Under a small drone's circuit board, a vision processor gives off 1 W in a closed plastic belly. This part carries the heat to the belly's air slots. Depths are below the board's underside; y runs aft, x sideways; mm.

- Processor: 9 x 9, centred at (0, -9.5), 1.3 deep. A soft pad, 8 x 8 x 1, goes on it and should be squeezed by a quarter.
- Air slots: x ±10.4, y -28.2 to 3. The belly's inner face is at depth 3.7.
- Fixing points: 1.2 screws at (±12.2, -14); locating pins of 1.1 diameter at (±12.2, -16.6), reaching depth 1.6.
- Clear a metal can, 13 x 11.4 and 1.5 deep, at (0, -22.3), and two plugs, 1.9 deep, at (±9.3, -20.7).
- Visible through the slots, so dark.
- 500,000 a year, and every gram counts.

The pad sets the level. 1.3 mm of processor and 0.75 mm of squeezed pad put the plate's upper face at a depth of 2.05 mm. That also clears the plugs by 0.15 mm and the can by 0.55 mm.

Aluminium 5052-H32 spreads heat well for its mass and bends without cracking in this temper. At half a million a year a progressive die makes the part from 0.4 mm sheet. It is then tumbled and anodised black.

The plate is 21.6 x 31.8 mm, so it backs the field of slots except beside the ears, with 1.25 mm of air between it and the belly.

Two ears, 6 mm wide, are cranked up by 2.05 mm to lie against the board. Each has one hole for a pin and one for a screw. The pins locate the plate and the screws hold the squeeze. Relief cuts beside each ear let it bend without tearing the plate's edge.

CAD program (build123d, mm):

```python
"""Heat spreader."""

from functools import cache
from math import atan2, degrees
from build123d import *

SIDES = (1, -1)
ON_BASE = (Align.CENTER, Align.CENTER, Align.MIN)
BELLY = [(12.8, 15.87, -37.2, 28.65), (11.8, 15.75, -36.85, 28.5), (10.8, 15.4, -35.9, 28.1), (9.4, 14.7, -33.5, 27.0), (7.8, 13.5, -29.6, 24.6)]
BELLY_TOP = BELLY[0][0]
SHORT_SCREW = dict(d=1.2, length=3.5, head_d=2.3, head_h=1, pilot=1, clear=1.4)
BOSS_Z = BELLY_TOP
BOARD_Z = BOSS_Z
SPREADER_SCREWS = [(s * 12.2, -14) for s in SIDES]
PILOT_HOLE = 1.3
PILOT_SHIFT = 2.6
PILOTS = [(x, y - PILOT_SHIFT) for x, y in SPREADER_SCREWS]
PROCESSOR_H = 1.3
PAD_T = 1
PAD_SQUEEZE = 0.25
SPREADER_HALF, SPREADER_FRONT, SPREADER_REAR, SPREADER_R = 10.8, -28.4, 3.4, 1
SPREADER_T = 0.4
SPREADER_Z = BOARD_Z - PROCESSOR_H - (PAD_T - PAD_SQUEEZE) - SPREADER_T
EAR_W, EAR_ROOT_X, EAR_WEB_X, EAR_TIP_X, EAR_RELIEF = 6, 8.9, 9.7, 14, 0.8
EAR_Y = SPREADER_SCREWS[0][1] - PILOT_SHIFT / 2


def bent_strip(points, thick, radius):
    """The section of a strip of sheet along a middle line with square bends."""
    with BuildSketch() as section:
        with BuildLine():
            FilletPolyline(*points, radius=radius + thick / 2)
            offset(amount=thick / 2, side=Side.BOTH, kind=Kind.INTERSECTION)
        make_face()
        for (x, y), (px, py) in ((points[0], points[1]), (points[-1], points[-2])):
            with Locations(Location((x, y), degrees(atan2(y - py, x - px)))):
                Rectangle(thick, 1.5 * thick, align=(Align.MIN, Align.CENTER), mode=Mode.SUBTRACT)
    return section.sketch


@cache
def make_heat_spreader():
    """A plate behind the air slots; two cranked ears rise to the board, where the pins locate them and the screws hold them.

    z = 0 is the plate's lower face, 2.45 below the board's underside, and z points up; x and y are the brief's.
    """
    rise, mid = BOARD_Z - SPREADER_Z - SPREADER_T, SPREADER_T / 2
    with BuildPart() as spreader:
        with BuildSketch():
            with Locations((0, (SPREADER_FRONT + SPREADER_REAR) / 2)):
                RectangleRounded(2 * SPREADER_HALF, SPREADER_REAR - SPREADER_FRONT, SPREADER_R)
            with Locations(*[(s * (EAR_ROOT_X + 2), EAR_Y) for s in SIDES]):
                Rectangle(4, EAR_W + 2 * EAR_RELIEF, mode=Mode.SUBTRACT)
        extrude(amount=SPREADER_T)
        with BuildSketch(Plane.XZ.offset(-EAR_Y)):  # ears
            add(bent_strip([(EAR_ROOT_X - 1, mid), (EAR_WEB_X + mid, mid), (EAR_WEB_X + mid, rise + mid), (EAR_TIP_X, rise + mid)], SPREADER_T, SPREADER_T))
            mirror(about=Plane.YZ)
        extrude(amount=EAR_W / 2, both=True)
        for places, diameter in ((SPREADER_SCREWS, SHORT_SCREW["clear"]), (PILOTS, PILOT_HOLE)):
            with Locations(*places):
                Cylinder(diameter / 2, 2 * rise, align=ON_BASE, mode=Mode.SUBTRACT)
    return spreader.part


result = make_heat_spreader()
```
